30,000 of these a year close the back of a pocket voice companion, let its speaker be heard and clamp its circuit board. Measured in mm from the middle of the joint (x right, y up, z forward), the front shell is 56 square with 11.5 corners, a standing face 32 wide below and a 1.2 deep rebate that starts 0.95 inside the skin, whole for 14 under a lanyard loop at top centre, and steps forward to z 5.3 behind each arm, from y 3.5 to -14.3; the board's rear face is at z 12.3, with 2 x 8 screws (3.8 heads) at (±20, ±20) that pass through its 1.2 into the front shell's bosses. A 30 x 20 speaker faces back at z -6.4 behind 1.1 of cloth and foam, 30.8 x 20.8, with leads leaving to the right; a tray's ribs round it end at z -3.4, a microphone board (x 5.6 to 16.9, y 23.9 to 24.7) ends at z -1.8, and a soft crest 2.2 thick, which rounds the top rear edge on a 2.5 radius, needs slots for 1.8 thick tabs, 9 wide at y 17.5 and 5 wide at y -15.5.

Everything here can be drawn straight front to rear, so the piece is injection moulded in ABS without slides. The wall is 2 mm; its inner face at z = -7.5 leaves the cloth and foam their 1.1 mm.

Four posts, 6.3 mm across, reach forward to the board. Each is bored 4.3 mm from behind and leaves a 1.6 mm seat, so that an 8 mm screw still reaches 6.4 mm past the post. A lip 0.95 mm thick and 1 mm high enters the front shell with 0.1 mm of clearance, and tongues fill the steps behind the arms.

A rim round the speaker stands 3.9 mm high, 0.2 mm short of the tray's ribs, so it backs them up; its right side is cut down for the leads. Inside it, 24 holes of 1.5 mm let the sound out in two groups, one either side of the crest. A rib stops 0.3 mm behind the microphone board and keeps it in place.

The part in CadQuery (millimetres):

```python
"""Rear shell."""

import math
import cadquery as cq

SIDE = 56
CORNER = 11.5
FRONT = 21.5  # seam to front face
REAR = 9.5  # seam to rear face
EDGE = 4  # rounding of the front and rear edges
DRAFT = 1.5  # of the textured skin
WALL = 2
RIB = 1.1
RIB_DRAFT = 0.5
LIP = 0.95
LIP_H = 1
LEAD_IN = 0.3  # on the lip and the speaker's pocket
ROOT_R = 0.4  # at the foot of bosses and ribs
SOLE_W = 32  # the polished standing face, which has the least draft
SEAM_GAP = 0.1  # round the lip and the tongues
REAR_FLOOR = WALL - REAR
RECESS = 2.5
SEAT = FRONT - RECESS
LOOP_SEAT = 14  # lip and rebate stop for this width, so that the wall under the loop is whole
ARM_BACK = 5.3
JOG_TOP, JOG_BOTTOM, JOG_FLARE, JOG_R = 3.5, -14.3, 0.6, 1
CREST_END = (11.2, -19)  # the tail's blunt end
SADDLE_W, SADDLE_R = 4, 2.5  # the ridge on which the crest rounds the rear edge
TABS = [(17.5, 9), (-15.5, 5)]  # above the middle, width
TAB_T, TAB_PLAY = 1.8, 0.1
BEZEL_T = 0.2
LENS_T = 1.5
TAPE_T = 0.1
SHELF_T, SEAT_GAP = 1, 0.05  # the ledge between lens and display; from the bezel to the shell
LCD_GLASS_T = 0.9
LCD_LIGHT_T = 1.1
POCKET_GAP = 0.15
CUSHION_SET = 0.65
LENS_FACE = SEAT - SEAT_GAP - BEZEL_T
SHELF = LENS_FACE - LENS_T - TAPE_T
LCD_FACE = SHELF - SHELF_T
LCD_BACK = LCD_FACE - LCD_GLASS_T - LCD_LIGHT_T
BOARD_T = 1.2
BOARD_FACE = LCD_BACK - CUSHION_SET
BOARD_BACK = BOARD_FACE - BOARD_T
MIC_Z = 6.4
MIC_LEFT, MIC_RIGHT, MIC_BOARD_L, MIC_BOARD_T = 5.6, 16.9, 10, 0.8  # its board
MIC_PORT_IN = 1.8  # from the board's leading edge
MIC_BOARD_Y = 24.7  # its bare face, toward the wall
RAIL_END_PLAY = 0.3
CLOTH_T = 0.1
MIC_STOP = MIC_Z + MIC_PORT_IN
CASE_PITCH = 40
CASE_CLEAR = 2.2
CASE_BORE = 4.3
CASE_POST = 6.3
CASE_SEAT_T = 1.6
CASE_LEAD_IN = 0.6
CASE_SCREWS = [(sx * CASE_PITCH / 2, sy * CASE_PITCH / 2) for sx in (-1, 1) for sy in (-1, 1)]
SPEAKER_W, SPEAKER_H, SPEAKER_T, SPEAKER_R = 30, 20, 7, 2
WIRE_NOTCH = 16
WIRE_NOTCH_H = 1.6
GRILLE_HOLE, GRILLE_PITCH, GRILLE_X = 1.5, 3, 7
GASKET_SET = 1
GASKET_OVER = 0.4
SPEAKER_FACE = REAR_FLOOR + CLOTH_T + GASKET_SET
TRAY_RIB_H = 4
TRAY_BACK_GAP = 0.2
TRAY_Z = SPEAKER_FACE + SPEAKER_T
POCKET_H = TRAY_Z - TRAY_RIB_H - TRAY_BACK_GAP - REAR_FLOOR


def slope(degrees):
    return math.tan(math.radians(degrees))


def rounded(width, height, radius):
    return cq.Sketch().rect(width, height).vertices().fillet(radius)


def downward(z):
    """A workplane at height z that faces the rear."""
    return cq.Workplane(cq.Plane((0, 0, z), (1, 0, 0), (0, 0, -1)))


def posts(places, d, root, tip):
    """Drafted bosses or cored holes along Z, d across at the tip and wider at the root."""
    wide = d / 2 + (tip - root) * slope(RIB_DRAFT)
    cone = cq.Solid.makeCone(wide, d / 2, tip - root)
    return cq.Workplane("XY", origin=(0, 0, root)).pushPoints(places).eachpoint(lambda loc: cone.moved(loc))


def tub(inset, depth):
    """The skin from the seam to one face, or the room that lies inset inside it."""
    side = SIDE - 2 * inset
    return (
        (cq.Workplane("XY") if depth > 0 else downward(0))
        .placeSketch(rounded(side, side, CORNER - inset))
        .extrude(abs(depth) - inset, taper=DRAFT)
        .faces(">Z" if depth > 0 else "<Z")
        .edges()
        .fillet(EDGE - inset)
    )


def sole():
    """The standing face from the seam to the rear edge."""
    end = EDGE - REAR
    low = abs(end) * slope(RIB_DRAFT) - SIDE / 2
    return (
        cq.Workplane("YZ", origin=(-SOLE_W / 2, 0, 0))
        .polyline([(low, end), (1 - SIDE / 2, end - 1.5), (1 - SIDE / 2, 0), (-SIDE / 2, 0)])
        .close()
        .extrude(SOLE_W)
    )


def feet(shell, z):
    """Where bosses and ribs stand on a shell's floor."""
    floors = [face for face in shell.faces("|Z").vals() if abs(face.Center().z - z) < 1e-3]
    floor = max(floors, key=lambda face: face.Area())
    return [edge for wire in floor.innerWires() for edge in wire.Edges()]


def jog(gap=0):
    """The seam's step toward both arms, as a bar across the body."""
    top, bottom, reach = JOG_TOP - gap, JOG_BOTTOM + gap, 3 * JOG_R
    corners = [(top + JOG_FLARE, 0), (top, ARM_BACK - gap), (bottom, ARM_BACK - gap), (bottom - JOG_FLARE, 0)]
    start = (bottom - reach, 0)
    step = (
        cq.Sketch()
        .polygon([start, (bottom - reach, -1), (top + reach, -1), (top + reach, 0), *corners, start])
        .vertices("not(<X or >X)")
        .fillet(JOG_R)
    )
    return cq.Workplane("YZ", origin=(-SIDE, 0, 0)).placeSketch(step).extrude(2 * SIDE)


def saddle():
    """The ridge on the shell's back on which the crest lies."""
    end = CREST_END[1] - 1
    return (
        cq.Workplane("YZ", origin=(-SADDLE_W / 2, 0, 0))
        .polyline([(end, 0), (end, -REAR), (SIDE / 2 - REAR * slope(DRAFT), -REAR), (SIDE / 2, 0)])
        .close()
        .extrude(SADDLE_W)
        .edges("|X")
        .edges("<Z")
        .edges(">Y")
        .fillet(SADDLE_R)
    )


def speaker_pocket():
    """Pocket for cloth, gasket and speaker, cut down along the side of the leads."""
    gap = GASKET_OVER + POCKET_GAP
    pocket_w, pocket_h = SPEAKER_W + 2 * gap, SPEAKER_H + 2 * gap
    top = REAR_FLOOR + POCKET_H
    room = (
        downward(top)
        .placeSketch(rounded(pocket_w + 0.1, pocket_h + 0.1, SPEAKER_R + gap))
        .extrude(POCKET_H, taper=RIB_DRAFT)
    )
    rim = (
        cq.Workplane("XY", origin=(0, 0, REAR_FLOOR))
        .placeSketch(rounded(pocket_w + 2 * RIB + 0.1, pocket_h + 2 * RIB + 0.1, SPEAKER_R + gap + RIB))
        .extrude(POCKET_H, taper=RIB_DRAFT)
        .cut(room)
    )
    rim = rim.newObject(rim.faces(">Z").val().innerWires()[0].Edges()).chamfer(LEAD_IN)
    notch = cq.Workplane("XY", origin=(pocket_w / 2, 0, top - WIRE_NOTCH_H / 2)).box(3 * RIB, WIRE_NOTCH, WIRE_NOTCH_H)
    return rim.cut(notch)


def make_rear_shell():
    root = REAR_FLOOR - 0.5

    # they fill the seam's jogs behind the arms
    tongues = tub(0, FRONT).intersect(jog(SEAM_GAP))

    lip_side = SIDE - 2 * (WALL - LIP)
    lip = (
        cq.Workplane("XY")
        .placeSketch(rounded(lip_side, lip_side, CORNER - WALL + LIP))
        .extrude(LIP_H, taper=DRAFT)
        .faces(">Z")
        .edges()
        .chamfer(LEAD_IN)
        .cut(cq.Workplane("XY", origin=(0, SIDE / 2, 0)).box(LOOP_SEAT + 4 * SEAM_GAP, SIDE, 4 * LIP_H))
    )

    flare = ARM_BACK * slope(RIB_DRAFT)
    mouth_side = SIDE - 2 * (WALL - flare)
    mouth = (
        downward(ARM_BACK)
        .placeSketch(rounded(mouth_side, mouth_side, CORNER - WALL + flare))
        .extrude(ARM_BACK, taper=RIB_DRAFT)
    )

    shell = (
        tub(0, -REAR)
        .union(saddle())
        .union(tongues)
        .union(lip)
        .union(sole())
        .cut(tub(WALL, -REAR))
        .cut(mouth)
    )

    # the pocket's rim backs the tray's ribs
    shell = shell.union(speaker_pocket())

    # rib that keeps the microphone board in its rails
    rib_y = MIC_BOARD_Y - MIC_BOARD_T - 0.3 + (WALL + 1) / 2
    mic_rib = (
        cq.Workplane("XY", origin=((MIC_LEFT + MIC_RIGHT) / 2, rib_y, root))
        .rect(RIB + 0.1, WALL + 1)
        .extrude(MIC_STOP - MIC_BOARD_L - RAIL_END_PLAY - root, taper=RIB_DRAFT)
    )
    shell = shell.union(mic_rib)

    # posts of the case screws, which clamp the main board on the front shell's bosses
    shell = shell.union(posts(CASE_SCREWS, CASE_POST, root, BOARD_BACK))
    shell = shell.faces(">Z").edges().chamfer(CASE_LEAD_IN)

    # counterbores and clearance holes of the case screws, from the rear
    shell = shell.cut(posts(CASE_SCREWS, CASE_BORE, -REAR, BOARD_BACK - CASE_SEAT_T))
    shell = shell.cut(posts(CASE_SCREWS, CASE_CLEAR, BOARD_BACK - CASE_SEAT_T, BOARD_BACK))
    shell = shell.newObject(feet(shell, REAR_FLOOR)).fillet(ROOT_R)

    # sound holes either side of the crest, and slots for its tabs
    grille = [(side * GRILLE_X + i * GRILLE_PITCH, (j - 1.5) * GRILLE_PITCH) for side in (-1, 1) for i in (-1, 0, 1) for j in range(4)]
    shell = shell.cut(posts(grille, GRILLE_HOLE, -REAR, REAR_FLOOR))
    for y, width in TABS:
        slot = cq.Workplane("XY", origin=(0, y, -REAR + WALL / 2)).box(TAB_T + 2 * TAB_PLAY, width + 2 * TAB_PLAY, WALL)
        shell = shell.cut(slot)
    return shell


result = make_rear_shell()
```
